Body of a hand-held ultrasonic head, 0.55 kg in all. It holds the vibrating stack and must let its heat out. Datum: lower end, heights up, mm.

From below: a threaded ring, M47x1, shoulder at 0, thread ending at 8, seat at 13. The stack's 43.5 flange, centred at 18, lies between two O-rings, 45 outside, which are pushed in past the thread. Two M4 keys at 18 (0°, 180°) stop it turning and must not stand proud. Above, an insulating cup with a 44 foot needs a stop at 25; its 41.6 body passes on up to 79.

The top cap seats at 129 with a 44.9 spigot, 8 long, and two M3 countersunk screws at 124 (15°, 165°). The stack is live, and these screws earth the sleeve: their countersinks must stay bare metal under any finish.

A stand's 50.4 bore surrounds the lowest 26. Hands and ethanol wipes touch the outside. 1,500 a year.

The main fits here are round and share one axis, so the sleeve is turned. Aluminium 6061 keeps a hand-held body light and carries heat well. The outside is 50 mm and the main bore 45 mm, a 2.5 mm wall.

The O-rings must survive their way in. Above the thread the bore starts at 46 mm and narrows to 45 over a 15° cone with a rounded end, so they clear the thread's crests and meet no step. The upper one must also pass the two key holes, whose inner mouths could nick it if they were sharp: they have a 0.5 mm radius, cut after tapping, which leaves 2 mm of the wall for the keys' thread. A web with a 42 mm bore, from 25 to 29 mm, stops the cup's foot and lets its body through.

Two bands of five slots, at 41 and 107 mm, let air in low and out high. Both lie above the stand's bore. Slots 3 mm wide keep fingers out and suit a 63 mm slitting saw, whose curve forms their ends. About 5 mm of metal remains between neighbours at the surface. Between the bands, a recess 0.3 mm deep protects a label.

The model, in CadQuery:

```python
"""Sleeve; its lower end, the brief's datum, is at z = 51."""

import cadquery as cq
from math import cos, radians, sin, tan

CONVERTER_D, CONVERTER_L, CAP_T = 50, 185, 5
SLOT_W, SLOTS, SLOT_SPAN, SLOT_Z, BAND_D, BAND_Z = 3, 5, 60, (92, 158), 49.4, (105, 145)
SLOT_SAW_D = 63  # the ends of the slots follow the saw
SLOT_SAW_AT = CONVERTER_D / 2 * cos(radians(SLOT_SPAN / 2)) + ((SLOT_SAW_D / 2) ** 2 - (CONVERTER_D / 2 * sin(radians(SLOT_SPAN / 2))) ** 2) ** 0.5
NOSE_END_Z = 48
RETAINER_T = 3
SLEEVE_Z, SLEEVE_TOP = NOSE_END_Z + RETAINER_T, CONVERTER_L - CAP_T
SLEEVE_BORE = 45
SLEEVE_THREAD = 47
SLEEVE_THREAD_L = 10
WEB_D = 42
WEB_T = 4
ENTRY_D, ENTRY_ANGLE, ENTRY_R = SLEEVE_THREAD - 1, 15, 2
ENTRY_L = (ENTRY_D - SLEEVE_BORE) / 2 / tan(radians(ENTRY_ANGLE))
SLEEVE_CHAMFER = 0.3
CAP_SCREWS = (15, 165)
CAP_SCREW_Z = 175
CAP_SCREW_HOLE = 3.4
CAP_SCREW_SINK = 7
STEP_Z = 65
NODE_T = 8
NODE_GAP = 1
NODE_Z = STEP_Z + NODE_T / 2
KEYS = (0, 180)
KEY_D = 4
KEY_R = 0.5  # rounds the key holes' inner mouths, which the upper O-ring must pass; cut after tapping
GUARD_Z = STEP_Z + NODE_T + NODE_GAP
GUARD_FOOT = (44, 2)
WEB_Z = GUARD_Z + GUARD_FOOT[1]


def radial(angle, d, z):
    """A workplane on a round of that diameter; its z points outward."""
    x, y = cos(radians(angle)), sin(radians(angle))
    return cq.Workplane(cq.Plane(origin=(d / 2 * x, d / 2 * y, z), xDir=(0, 0, 1), normal=(x, y, 0)))


def turned(*corners):
    """Revolves corners (diameter, z) about z."""
    return cq.Workplane("XZ").polyline([(d / 2, z) for d, z in corners]).close().revolve(360, (0, 0), (0, 1))


low, edge = SLEEVE_Z + SLEEVE_THREAD_L, SLEEVE_CHAMFER
sleeve = turned(
    (SLEEVE_THREAD, SLEEVE_Z + edge), (SLEEVE_THREAD + 2 * edge, SLEEVE_Z), (CONVERTER_D - 2 * edge, SLEEVE_Z), (CONVERTER_D, SLEEVE_Z + edge),
    (CONVERTER_D, BAND_Z[0]), (BAND_D, BAND_Z[0]), (BAND_D, BAND_Z[1]), (CONVERTER_D, BAND_Z[1]),
    (CONVERTER_D, SLEEVE_TOP - edge), (CONVERTER_D - 2 * edge, SLEEVE_TOP), (SLEEVE_BORE, SLEEVE_TOP), (SLEEVE_BORE, WEB_Z + WEB_T),
    (WEB_D, WEB_Z + WEB_T), (WEB_D, WEB_Z), (SLEEVE_BORE, WEB_Z), (SLEEVE_BORE, low + ENTRY_L), (ENTRY_D, low), (SLEEVE_THREAD, low),
)
sleeve = sleeve.edges(cq.selectors.NearestToPointSelector((0, 0, low + ENTRY_L))).fillet(ENTRY_R)
sleeve = sleeve.rotate((0, 0, 0), (0, 0, 1), 180 / SLOTS)  # the seam of the revolved faces then misses every slot and hole

for z in SLOT_Z:
    saw = cq.Workplane("XY", origin=(0, 0, z - SLOT_W / 2)).center(SLOT_SAW_AT, 0).circle(SLOT_SAW_D / 2).extrude(SLOT_W)
    for i in range(SLOTS):
        sleeve = sleeve.cut(saw.rotate((0, 0, 0), (0, 0, 1), i * 360 / SLOTS))

for a in KEYS:
    sleeve = sleeve.copyWorkplane(radial(a, CONVERTER_D, NODE_Z)).pushPoints([(0, 0)]).hole(KEY_D, 4)
    mouth = radial(a, SLEEVE_BORE, NODE_Z).plane.origin.toTuple()
    sleeve = sleeve.edges(cq.selectors.NearestToPointSelector(mouth)).fillet(KEY_R)
for a in CAP_SCREWS:
    sleeve = sleeve.copyWorkplane(radial(a, CONVERTER_D, CAP_SCREW_Z)).pushPoints([(0, 0)]).cskHole(CAP_SCREW_HOLE, CAP_SCREW_SINK, 90, 4)

result = sleeve
```
